Please design the plate that ties our live-line robot to the boom of a truck. Take the plate's centre as datum. Below it is the boom's flat bracket, with four M12 bolts at 360 × 120 mm, driven from underneath; M12 weld nuts will sit on the plate's upper side. Above it stand four post insulators with Ø70 mm feet at 300 × 210 mm, each with an M10 thread 20 mm deep.

The robot weighs 125 kg. With its arm stretched out, one post can press down with 1.4 kN, its share of the weight included. During assembly a rectangular pedestal, 442 × 312 mm inside, is lifted over the plate from below. The plate lives outdoors. We need 60 a year.

The plate has to pass load from each post to the nearest bolt and still lie flat on the bracket. Post and bolt centres are only 54 mm apart, so the bending is small: 1.4 kN × 54 mm on a strip 60 mm wide, less the 13.5 mm bolt hole, and 10 mm thick gives 98 MPa. That suits S235, which also takes the weld nuts.

I laser-cut it from 10 mm plate, since 60 a year justify no tool, and powder-coat it against rain. At 436 × 306 mm it leaves 3 mm all round inside the pedestal. The post screws come from below, so their M10 holes are countersunk there; proud heads would hold the plate off the bracket. The bolt holes are 13.5 mm for M12. A 180 × 200 mm window with 30 mm corners takes out 2.8 kg where no post or bolt stands.

The part in CadQuery (millimetres):

```python
"""Boom plate."""

import cadquery as cq

CLEARANCE = {3: 3.4, 4: 4.5, 5: 5.5, 6: 6.6, 8: 9, 10: 11}
SUNK_HEAD = {4: 9, 5: 11.2, 6: 13.4, 10: 22.4}
BOOM_PLATE, BOOM_T, BOOM_BOLTS = (436, 306), 10, (360, 120)
SUPPORT_PLACES = (300, 210)

window = cq.Workplane("XY").rect(180, 200).extrude(BOOM_T).edges("|Z").fillet(30)

plate = (
    cq.Workplane("XY")
    .rect(*BOOM_PLATE)
    .extrude(BOOM_T)
    .edges("|Z")
    .fillet(10)
    .cut(window)
    .faces(">Z")
    .workplane(origin=(0, 0, 0))
    .rarray(*BOOM_BOLTS, 2, 2)
    .hole(13.5)
    .faces("<Z")
    .workplane(origin=(0, 0, 0))
    .rarray(*SUPPORT_PLACES, 2, 2)
    .cskHole(CLEARANCE[10], SUNK_HEAD[10], 90)
)

result = plate
```
